One end of an idle conveyor drum needs a shaft that runs in a bearing and also turns an encoder. Distances are outward from the end of the drum's shell.

- Drum cap: steel, bore 39.92 mm, from −50 to +16. Its inner end can be reached until the cap goes into the drum.
- Rubber splash disc: bore 39 mm, from 75 to 78.
- Pillow-block bearing: bore 35 mm, inner ring from 96 to 139, centre at 115, locked to the shaft by two set screws. It needs a stop on the drum's side.
- Encoder: hollow shaft of 12 mm bore, from 155 to 198, clamped.
- Load at the bearing: 2,850 N, always from the same side while the shaft turns at 14 rpm.
- Occasional drips of coating.
- 30 a year.

Everything here is round and on one axis, so the stub is turned from 40 mm bright S355 bar, ordered to h9. The bar's own surface serves for the cap and the splash disc. In the 39.92 mm bore it has 0.02 to 0.08 mm of interference and is fitted by shrinking. Bar to h11 won't do: it could be 0.08 mm loose.

The weakest place is where the shaft leaves the cap, 99 mm from the bearing's centre. There 2,850 × 99 / 6,283 gives 45 MPa, low enough for a shaft that bends at every turn.

The stub stands 5 mm out of the cap's inner end, to leave an edge for a weld. At 96 mm it steps down to 34.98 mm, and that shoulder stops the bearing. The journal ends at 155 mm, where a pin of 11.98 mm begins. The pin is 35 mm long and fills most of the encoder's 43 mm bore. Both ends have 1 mm lead-ins.

CAD program (CadQuery, mm):

```python
"""Encoder stub. z = 0 is its inner end, 55 mm inside the end of the drum's shell; +Z points outward."""

import cadquery as cq

JOURNAL_D = 35
STUB_D = 40
STUB_SHOULDER, STUB_L = 151, 195
ENCODER_D = 12
ENCODER_L = 245

result = (
    cq.Workplane("XY")
    .circle(STUB_D / 2)
    .extrude(STUB_SHOULDER)
    .faces(">Z")
    .workplane()
    .circle((JOURNAL_D - 0.02) / 2)
    .extrude(STUB_L + 15 - STUB_SHOULDER)
    .faces(">Z")
    .workplane()
    .circle((ENCODER_D - 0.02) / 2)
    .extrude(ENCODER_L - STUB_L - 15)
    .faces("<Z or >Z")
    .edges()
    .chamfer(1)
)
```
